This is the buffer that ends an overrun of a robot's vertical axis. One sits on each side of a steel striker that turns with the robot and meets a fixed post.

The mounting face is 40 mm wide and 45 mm high. It has two M4 threads, 8.5 mm deep and 22 mm apart, one above the other, centred 21 mm above its lower edge. The post's flank is parallel to this face at contact. At the end of controlled travel 36 mm remain between face and post, and the buffer must not touch yet.

A crash at full speed and load brings 350 J. Keep the force below 75 kN, because striker and post are sized for that, and never let the post reach a screw head. Indoor air, some grease. We need 1,600 a year.

The 36 mm gap allows a 30 mm buffer with 6 mm to spare. Polyurethane of 95 Shore A, with a shear modulus of about 10 MPa, takes the energy in that length. The section is 40 × 40 mm less two screw wells, or 1,487 mm². Squeezed by 16 mm to 0.467 of its length, it stores 5 × (0.467² + 2/0.467 − 3) × 1,487 × 30 = 335 J. The full 350 J needs only a little more, at about 64 kN. This is a hand sum, and a crash test must confirm it.

A solid block this thick is hard to injection-mould without voids, so it is sawn from 40 mm square bar and counterbored.

The M4 button heads sit at the bottom of 8.5 mm wells on a 3 mm floor. That leaves about 25 mm of travel before anything hard is met, well beyond the 16 mm used.

CAD program (CadQuery, mm):

```python
"""Turret buffer. The origin lies on the mounting face, midway between the screws; on the robot x is vertical and z points at the post."""

import cadquery as cq

CLEARANCE = {3: 3.4, 4: 4.5, 5: 5.5, 6: 6.6, 8: 9, 10: 11, 12: 13.5}

BUFFER_BAR = 40
J1_BUFFER = 30
BUFFER_SCREWS = [(22 / 2, 0), (-22 / 2, 0)]
PAD_FLOOR = 3
PAD_WELL = 8.5

length = J1_BUFFER

buffer = (
    cq.Workplane("XY")
    .box(BUFFER_BAR, BUFFER_BAR, length, centered=(True, True, False))
    .faces(">Z")
    .workplane(origin=(0, 0, length))
    .pushPoints(BUFFER_SCREWS)
    .cboreHole(CLEARANCE[4], PAD_WELL, length - PAD_FLOOR)
)

result = buffer
```
